The input winding of a transformer coil is wound over an earthed copper screen. It needs insulation from that screen and a firm bed.

- Datum: the axis of the core leg.
- The screen is 106.4 mm wide with 20.2 mm corners. Its ends overlap at the front, so its surface lies up to 100.9 mm in front of the axis but only 100.2 mm behind it.
- The input winding must sit centred on the axis, front and rear alike. Every millimetre added here lengthens all of its turns.
- The coil is 226 mm high; screen and winding are 205.2 mm high and centred in it.
- 10 kV impulse between winding and screen.
- The turns are pulled taut over it, and hot spots reach 220 °C.
- 1,200 a year.

This is a sleeve of aramid sheet, wound directly over the screen. It is 1 mm thick at the sides and front, which puts 10 kV/mm on it during the impulse; that is to be tested. A thicker sleeve would lengthen every turn of the winding.

The rear is built up to 1.7 mm. The overlap pushes the screen's front 0.7 mm further out than its rear, and an even sleeve would carry that offset into the winding. With the extra sheet behind, both faces lie 101.9 mm from the axis. The bed is then 108.4 × 203.8 mm and centred, with 21.2 mm corners for the strip to bend round.

The sleeve is as high as the coil, 226 mm. It therefore extends 10.4 mm past screen and winding at each end and lengthens the surface path between them.

The part in OpenSCAD (millimetres):

```openscad
// Shield wrap.

$fn = 96;

LEG_W = 70;
STACK = 110;
WINDOW_H = 250;
BLOCK_T = 12;
COIL_H = WINDOW_H - 2 * BLOCK_T;
WEDGE_GAP = 8;
TUBE_T = 2;
SECONDARY_BUILD = 14;
BARRIER_T = 1;
SHIELD_T = 0.2;
LAP_STRIP_T = 0.5;
SHIELD_STEP = SHIELD_T + LAP_STRIP_T;
DUCT = 10;  // at front and rear only; in the windows the layers lie on each other
eps = 0.01;

// The outline [half width, half depth, corner radius] after winding on a build and laying in a duct.
function over(outline, build, duct = 0) =
    [outline[0] + build, outline[1] + build + duct, outline[2] + build];

TUBE_IN = [LEG_W / 2 + 1, STACK / 2 + WEDGE_GAP, 3];
TUBE_OUT = over(TUBE_IN, TUBE_T);
SECONDARY_IN = over(TUBE_OUT, 0, DUCT);
SECONDARY_OUT = over(SECONDARY_IN, SECONDARY_BUILD);
BARRIER_IN = over(SECONDARY_OUT, 0, DUCT);
SHIELD_IN = over(BARRIER_IN, BARRIER_T);
SHIELD_OUT = over(SHIELD_IN, SHIELD_T);
PRIMARY_IN = over(SHIELD_OUT, BARRIER_T, SHIELD_STEP);

module rounded_rectangle(width, depth, r) {
    offset(r = r)
        square([width - 2 * r, depth - 2 * r], center = true);
}

module shield_wrap() {
    x = SHIELD_OUT[0];
    y = SHIELD_OUT[1];
    r = SHIELD_OUT[2];
    difference() {
        linear_extrude(height = COIL_H, center = true)
            rounded_rectangle(2 * PRIMARY_IN[0], 2 * PRIMARY_IN[1], PRIMARY_IN[2]);
        translate([0, -SHIELD_STEP / 2, 0])
            linear_extrude(height = COIL_H + 2 * eps, center = true)
                rounded_rectangle(2 * x, 2 * y + SHIELD_STEP, r);
    }
}

shield_wrap();
```
